Closes the back of a motor cartridge. Datum: its front face, z = 0, rearwards; up is towards the ports.
- Motor sleeve: 25 mm bore, 1.4 wall, ending at z = 8; up to 5 bar inside.
- Holder round it: 28 bore to z = 10, 27.5 behind that, closed at z = 32.5, with a window 20 wide above.
- Rear bearing: 11 x 3, front face at z = 0.8, must slide as the shaft warms. Behind it a spring and shim, 10.8 across, 1.1 together.
- Five motor leads in 2 mm bushes, on a 16 mm circle below the axis.
- Air nipple M3 at z = 11.5; cable gland M12 x 1.5, stub 6, at z = 24.
- Five splices, 2.2 x 7, soldered in place, and an M3 earth screw; all potted.
- During assembly the 5 mm cable lies over the cap inside the holder.
- 300 a year.

Bearing seat and spigot must be true to each other, so both are ground in one holding. Stainless 420 allows the seat to be hardened against the sliding ring. The body is turned from bar and the rest milled.

The spigot is 25.04 nominal. Even at its loosest, 0.022 tight, I estimate a grip near 1 kN, against 0.5 x 491 = 245 N from 5 bar. Pressing in closes the seat slightly, so it is ground to 11.012. It is blind, so no air crosses the bearing.

Air has its own 2.5 mm duct above the axis. The leads pass five 2.2 mm holes below it, straight into a box 16 x 21, milled from below up to the axis. That is wide enough for a soldering iron, and its open side faces up for pouring when the cap is turned over.

The top is cut down to a deck 7 mm above the axis. This leaves 6.7 for the 5 mm cable, and the gland's thread runs through into the box.

The model, in build123d:

```python
"""Rear cap."""

from math import cos, radians, sin, tan
from build123d import *

def steps(*rows, edge=0.3, bore=False):
    """Outline of a stepped shaft or bore from z = 0: rows are (diameter, end); outside edges are broken."""
    side = -1 if bore else 1
    points, start = [], 0
    for k, (d, end) in enumerate(rows):
        broken = d - 2 * side * edge
        rises = k == 0 or side * (d - rows[k - 1][0]) > 2 * edge + 0.05
        falls = k == len(rows) - 1 or side * (d - rows[k + 1][0]) > 2 * edge + 0.05
        points += [(broken, start), (d, start + edge)] if rises else [(d, start)]
        points += [(d, end - edge), (broken, end)] if falls else [(d, end)]
        start = end
    return points


def circle_of(diameter, count, start=0):
    """Evenly spaced (x, y) places on a circle."""
    angles = [radians(start + 360 * k / count) for k in range(count)]
    return [(diameter / 2 * cos(a), diameter / 2 * sin(a)) for a in angles]


SLIDE = 0.005
PRESS = 0.02
FLANGE_L = 26
HOLDER_L = 102
GLAND_AT = 87
NIPPLE_AT = 74.5
REAR_BEARING = TAIL_D, REAR_SEAT_D, REAR_W, _, _ = 5, 11, 3, 1.6, 9
CORE_D = 25
NOSE_L = 23
SLEEVE_L = 94
CAP_D, CAP_L, CAP_SPIGOT_D, CAP_SPIGOT_L = 27, 32, CORE_D + 2 * PRESS, 8
SPRING_H = 0.8
SHIM_T = 0.3  # picked from 0.1 to 0.5 at assembly, to leave the spring its height
CAP_BEARING_AT = 0.8
SPRING_AT = CAP_BEARING_AT + REAR_W
SEAT_CLOSURE = 0.007  # the seat is ground this much larger, as the spigot's press fit closes it
SEAT_D, SEAT_L = REAR_SEAT_D + SLIDE + SEAT_CLOSURE, SPRING_AT + SPRING_H + SHIM_T  # the outer ring slides in it; it is blind, so no air passes the bearing
LAND, DECK, DECK_FROM = 13, 7, 14.5  # flats for nipple and gland; the cable lies on the deck while the motor slides in
GLAND_PORT, AIR_PORT, EARTH_HOLE = (12, 1.5, 10, 10), (3, 0.5, 4.2, 5.5), (3, 0.5, 4.7, 5.5)  # diameter, pitch, tapped, drilled
DUCT_D, DUCT_R, DUCT_L, LEAD_HOLE_D = 2.5, 8, 12, 2.2
AIR_DUCT, LEAD_HOLES = (0, DUCT_R), circle_of(2 * DUCT_R, 16, 225)[:5]  # three phases and the thermistor's pair
BOX_W = 16
BOX_L = 21
BOX_R = 3.5
BOX_AT = 20
EARTH_AT = (4.8, 14.5)  # on the thermistor's side, away from the phases
CAP_OUT = steps((CAP_SPIGOT_D, CAP_SPIGOT_L), (CAP_D, CAP_L), edge=0.1)
CAP_OUT[:2] = (CORE_D - 0.4, 0), (CAP_SPIGOT_D, 0.8)
CAP_IN = [(SEAT_D + 0.8, 0), (SEAT_D, 0.6), (SEAT_D, SEAT_L)]
HOLDER_X = -FLANGE_L - HOLDER_L
SLEEVE_X = HOLDER_X - NOSE_L
CAP_X, GLAND_X, NIPPLE_X = SLEEVE_X + SLEEVE_L - CAP_SPIGOT_L, HOLDER_X + GLAND_AT, HOLDER_X + NIPPLE_AT
CAP_GLAND_AT, CAP_NIPPLE_AT = GLAND_X - CAP_X, NIPPLE_X - CAP_X
EARTH_PLACE = Pos(EARTH_AT[0], 0, EARTH_AT[1]) * Rot(90, 0, 0)


def turned(outline):
    """The solid between an outline and the axis."""
    with BuildPart() as solid:
        with BuildSketch(Plane.XZ):
            Polygon((0, outline[0][1]), *[(d / 2, z) for d, z in outline if d], (0, outline[-1][1]), align=None)
        revolve(axis=Axis.Z)
    return solid.part


def band(d, start, end, bore=0):
    """A plain disc or ring."""
    with BuildPart() as solid:
        with BuildSketch(Plane.XY.offset(start)):
            Circle(d / 2)
            if bore:
                Circle(bore / 2, mode=Mode.SUBTRACT)
        extrude(amount=end - start)
    return solid.part


def drilled(d, depth, angle=140):
    """A blind hole along +z that ends in the drill's point."""
    return turned([(d, 0), (d, depth), (0, depth + d / 2 * tan(radians(90 - angle / 2)))])


def tapped(d, pitch, thread_depth, depth, angle=140):
    return drilled(d - pitch, depth, angle) + band(d, 0, thread_depth)


def bush(outside, inside):
    with BuildPart() as piece:
        add(turned(outside))
        add(turned(inside), mode=Mode.SUBTRACT)
    return piece.part


def terminal_box(depth):
    with BuildPart() as box:
        with BuildSketch(Plane.XZ):
            with Locations((0, BOX_AT)):
                RectangleRounded(BOX_W, BOX_L, BOX_R)
        extrude(amount=depth)
    return box.part


with BuildPart() as cap:
    add(bush(CAP_OUT, CAP_IN))
    with Locations((0, LAND, 0), (0, DECK, DECK_FROM)):
        Box(CAP_D, CAP_D, CAP_L, align=(Align.CENTER, Align.MIN, Align.MIN), mode=Mode.SUBTRACT)
    add(terminal_box(CAP_D), mode=Mode.SUBTRACT)
    with Locations(AIR_DUCT):
        add(drilled(DUCT_D, DUCT_L), mode=Mode.SUBTRACT)
    with Locations(*LEAD_HOLES):
        add(drilled(LEAD_HOLE_D, DUCT_L), mode=Mode.SUBTRACT)
    with Locations((0, DECK, CAP_GLAND_AT)):
        add(tapped(*GLAND_PORT), rotation=(90, 0, 0), mode=Mode.SUBTRACT)
    with Locations((0, LAND, CAP_NIPPLE_AT)):
        add(tapped(*AIR_PORT), rotation=(90, 0, 0), mode=Mode.SUBTRACT)
    with Locations(EARTH_PLACE):
        add(tapped(*EARTH_HOLE), rotation=(180, 0, 0), mode=Mode.SUBTRACT)

result = cap.part
```
